Three heavy welding leads come from the alternator through a grommet in a sheet bulkhead and turn down on its front side. The engine shakes them, so they have to be clipped just after the grommet. Design the bracket that carries the clip.

Datum is the grommet's centre on the bulkhead's front face. The bundle should run straight down, 55 mm in front of that face and directly below the grommet, and be held 68 mm below it. The clip is a rubber-lined P-clip for M6. Its screw sits 27 mm from the bundle's axis, toward the bulkhead, and the clip's flat foot rests on your part 12.75 mm to the right of the axis, on a face that looks left. The screw goes in from the left; there is no room for a spanner on the other side, where a heat sink begins 40 mm right of the axis.

Take 50 N in any direction at the bundle. Dry bay, up to perhaps 60 °C. 400 a year.

The clip needs a flat face at right angles to the bulkhead, so the simplest bracket is a flat tab welded on edge. It needs no bend: it is laser cut from 3 mm S235, 40 mm long and 18 mm high.

The bundle hangs 55 mm out and the clip's screw sits 27 mm behind it, which puts the hole 28 mm from the bulkhead. The tab runs on 12 mm past the hole, and its two free corners are rounded to 4 mm.

A sideways pull is the worst case, as it bends the tab across its thickness. At the weld that is 50 × 55 = 2.75 N m over a modulus of 18 × 3² / 6 = 27 mm³, or 102 MPa against 235 MPa yield. An up or down pull meets the full 18 mm and hardly matters.

The hole is 8.7 mm, for a pressed-in M6 clinch nut on the heat sink's side. The screw can then be driven from the left with one hand.

CAD program (CadQuery, mm):

```python
"""Wall tab.

The origin is the hole's centre on the face that the clip rests on: 12.75 to the right of the grommet's centre,
68 below it and 28 in front of the bulkhead. x points to the bulkhead, y down and z to the left.
"""

import cadquery as cq

PLATE_T = 3
CLEAT_TAB = ((-12, 28), 18)

CLINCH = {4: (5.4, 7.9, 2), 5: (6.4, 8.7, 2), 6: (8.7, 11, 4)}  # hole, body, height

(tip, root), width = CLEAT_TAB

tab = (
    cq.Workplane("XY")
    .box(root - tip, width, PLATE_T, centered=(False, True, False))
    .translate((tip, 0, -PLATE_T))
    .edges("|Z and <X")
    .fillet(4)
    .faces(">Z")
    .workplane(origin=(0, 0, 0))
    .hole(CLINCH[6][0])
)

result = tab
```
